The first gear on a small toy motor drives a 4:1 reduction.

- Motor: 8,000 rpm at 1 mN m, 3.5 mN m stalled.
- Shaft: 2 mm, with a flat 0.6 mm from its axis that begins 2.2 mm from the motor's face. The shaft runs on past the gear.
- Room along the shaft: from the motor's nose, 1.7 mm off its face, to a fixed wall 5.5 mm off it.
- Mating gear: 36 teeth, module 0.5, 20 degrees, profile shift -0.3, teeth from 2.3 to 4.8 mm off the face. Centre distance 11.25 mm.
- Greased, in a closed case. It should run quietly.
- Fitted by hand press, 400,000 a year.

The centre distance leaves 9 teeth. So few would be badly undercut, so the profile is shifted by +0.3. This thickens their roots and cancels the mating gear's shift, which keeps the 11.25 mm.

Acetal runs quietly and with little wear. The stalled motor puts 3.5 / 2.25 = 1.6 N on a tooth, which is a light load.

Only 0.8 mm of plastic lies between bore and tooth root, and a hard press fit could split it. The bore is therefore just 0.02 mm under the shaft. Its flat carries the torque, and the wall ahead keeps the gear from creeping off.

The gear is 3.2 mm long and overlaps its mate at both ends. It clears the motor's nose by 0.2 mm and the wall by 0.4. All its teeth lie in one half of the mould, so no parting line crosses them.

CAD program (FreeCAD, mm):

```python
"""Pinion. Z runs along the shaft, away from the motor, whose face lies at Z = 29."""

import math
import FreeCAD as App
import Part
from FreeCAD import Vector

MODULE, BACKLASH, SHIFT = 0.5, 0.12, 0.3
STAGES = (9, 36), (10, 40), (10, 40)                 # teeth of pinion and wheel
MOTOR_SHAFT = 2
SHAFT_FLAT = 0.6
PINION_AT = (30.9, 34.1)


def polar(radius, degrees):
    return Vector(radius * math.cos(math.radians(degrees)), radius * math.sin(math.radians(degrees)), 0)


def gear_outline(teeth, shift, phase):
    """Involute teeth of 20 degrees, one of them at the angle phase."""
    pitch, pressure = MODULE * teeth / 2, math.radians(20)
    base, root, tip = pitch * math.cos(pressure), pitch + MODULE * (shift - 1.25), pitch + MODULE * (shift + (0.9 if teeth < 12 else 1))
    involute = lambda a: math.tan(a) - a
    half = lambda r: math.degrees((math.pi / 2 + 2 * shift * math.tan(pressure) - BACKLASH / 2 / MODULE) / teeth + involute(pressure) - involute(math.acos(min(base / r, 1))))
    start, edges = max(base, root), []
    radii = start, (start + tip) / 2, tip
    for k in range(teeth):
        at = phase + 360 * k / teeth
        rise, fall = [polar(r, at - half(r)) for r in radii], [polar(r, at + half(r)) for r in radii[::-1]]
        floor = [polar(root, at + half(start)), polar(root, at + 360 / teeth - half(start))]
        edges += [Part.Arc(*rise).toShape(), Part.LineSegment(rise[2], fall[0]).toShape(), Part.Arc(*fall).toShape()]
        if root < base:
            edges.append(Part.LineSegment(fall[2], floor[0]).toShape())
        edges.append(Part.LineSegment(*floor).toShape())
        if root < base:
            edges.append(Part.LineSegment(floor[1], polar(base, at + 360 / teeth - half(base))).toShape())
    return Part.Face(Part.Wire(edges))


def toothed(teeth, z0, z1):
    """A wheel has a tooth pointing up, and a pinion a gap pointing down."""
    small = teeth < 12
    profile = gear_outline(teeth, SHIFT if small else -SHIFT, -90 + 180 / teeth if small else 90)
    return profile.translated(Vector(0, 0, z0)).extrude(Vector(0, 0, z1 - z0))


def bore(d, z0, z1):
    """A hole with a lead-in at both ends."""
    hole = Part.makeCylinder(d / 2, z1 - z0, Vector(0, 0, z0))
    return hole.multiFuse([
        Part.makeCone(d / 2 + 0.25, d / 2, 0.25, Vector(0, 0, z0)),
        Part.makeCone(d / 2, d / 2 + 0.25, 0.25, Vector(0, 0, z1 - 0.25)),
    ])


pinion = toothed(STAGES[0][0], *PINION_AT)
flat = Part.makeBox(2 - SHAFT_FLAT, 4, 40 - PINION_AT[0] - 0.3, Vector(SHAFT_FLAT, -2, PINION_AT[0] + 0.3))
pinion = pinion.cut(bore(MOTOR_SHAFT - 0.02, *PINION_AT).cut(flat))      # lightly pressed: the flat drives it, and the case's wall keeps it on

result = pinion.removeSplitter()
Part.show(result)
```
